The robot's emergency stop button needs a holder on the right-hand mast (seen from the front), facing outward where someone walking alongside can hit it. Two a year.

The mast is 25.4 mm square and upright, with a T-slot for M5 nuts down the middle of its rear face. The button fits a 22.3 mm hole in a panel up to 6 mm thick. Measured from the panel's outer face, its contact block reaches 44 mm inward; it is 38 mm tall and up to 29 mm wide. The nut behind the panel is 29 mm across. Wires leave from the contact block, so it mustn't touch the mast.

People hit such buttons hard: allow 200 N straight at the mast. Outdoors, dry.

The contacts need 44 mm behind the panel, and the mast's side lies 12.7 mm from its middle. I put the panel's outer face 63 mm from the mast's middle, which leaves 6.3 mm behind the contacts.

One folded strip does it: a leg across the mast's rear face, then a panel turned forward beside the mast. The button's axis lies 25 mm forward of that rear face, so the nut clears the leg by 10.5 mm. The strip is 42 mm wide, enough to cover the 38 mm contact block.

I use 3 mm 5052-H32, which folds cleanly over a 3 mm radius and needs no paint against the weather. But ISO 13850 wants a yellow background behind an emergency stop button, and bare aluminium misses that, so the panel's outer face is painted yellow over an etch primer after folding. The hole is plugged meanwhile, as the button has only 0.3 mm of play in it, and the button goes in once the paint is hard. A 200 N blow acts 26.5 mm from the leg's middle: 5.3 N m on the 46 mm³ left beside the screw holes, or 114 MPa, well under yield. Two 5.5 mm holes, 24 mm apart in the slot's line, stop it from turning.

CAD program (build123d, mm):

```python
"""Stop bracket. The panel's outer face, at x = STOP_OUT, is painted yellow."""

from build123d import *

X, Y, Z = Vector(1, 0, 0), Vector(0, 1, 0), Vector(0, 0, 1)
STANDING = (Align.CENTER, Align.CENTER, Align.MIN)
SHEET = 3
M5_CLEAR = 5.5
P = 25.4
STOP_OUT = 63
STOP_AXIS = 25
STOP_SCREWS = 12
STOP_HOLE = 22.3  # IEC 60947-5-1 panel hole


def drill(at, way, d, depth):
    """A hole from a point along a direction."""
    with Locations(Plane(at, z_dir=way)):
        Cylinder(d / 2, depth, align=STANDING, mode=Mode.SUBTRACT)


def outline(points, plane=Plane.XY, radius=0):
    """A sketch through corners (x, y) or (x, y, corner radius)."""
    turning = sum(a[0] * b[1] - b[0] * a[1] for a, b in zip(points, [*points[1:], points[0]]))
    with BuildSketch(plane) as sketch:
        Polygon(*[p[:2] for p in points[::1 if turning > 0 else -1]], align=None)
        for x, y, *own in points:
            if r := own[0] if own else radius:
                fillet(sketch.vertices().sort_by_distance((x, y, 0))[0], r)
    return sketch.sketch


def bent_section(line, t, plane=Plane.XZ, radius=None):
    """Sheet t thick on the left of a line with square corners; the inside radius is t unless given."""
    points, r = [Vector(*p) for p in line], radius or t
    lefts = [Z.cross((b - a).normalized()) for a, b in zip(points, points[1:])]
    near, far = [(points[0], 0)], [(points[0] + lefts[0] * t, 0)]
    for p, before, after in zip(points[1:], lefts, lefts[1:]):
        outside = before.cross(after).Z > 0
        near.append((p, r + t if outside else r))
        far.append((p + (before + after) * t, r if outside else r + t))
    corners = [*near, (points[-1], 0), (points[-1] + lefts[-1] * t, 0), *far[::-1]]
    return outline([(p.X, p.Y, r) for p, r in corners], plane)


with BuildPart() as part:
    extrude(bent_section([(STOP_OUT, -STOP_AXIS - 19), (STOP_OUT, SHEET), (-P / 2, SHEET)], SHEET, Plane.XY), amount=21, both=True)
    drill((STOP_OUT, -STOP_AXIS, 0), -X, STOP_HOLE, SHEET)
    for z in (-STOP_SCREWS, STOP_SCREWS):
        drill((0, 0, z), Y, M5_CLEAR, SHEET)

result = part.part
```
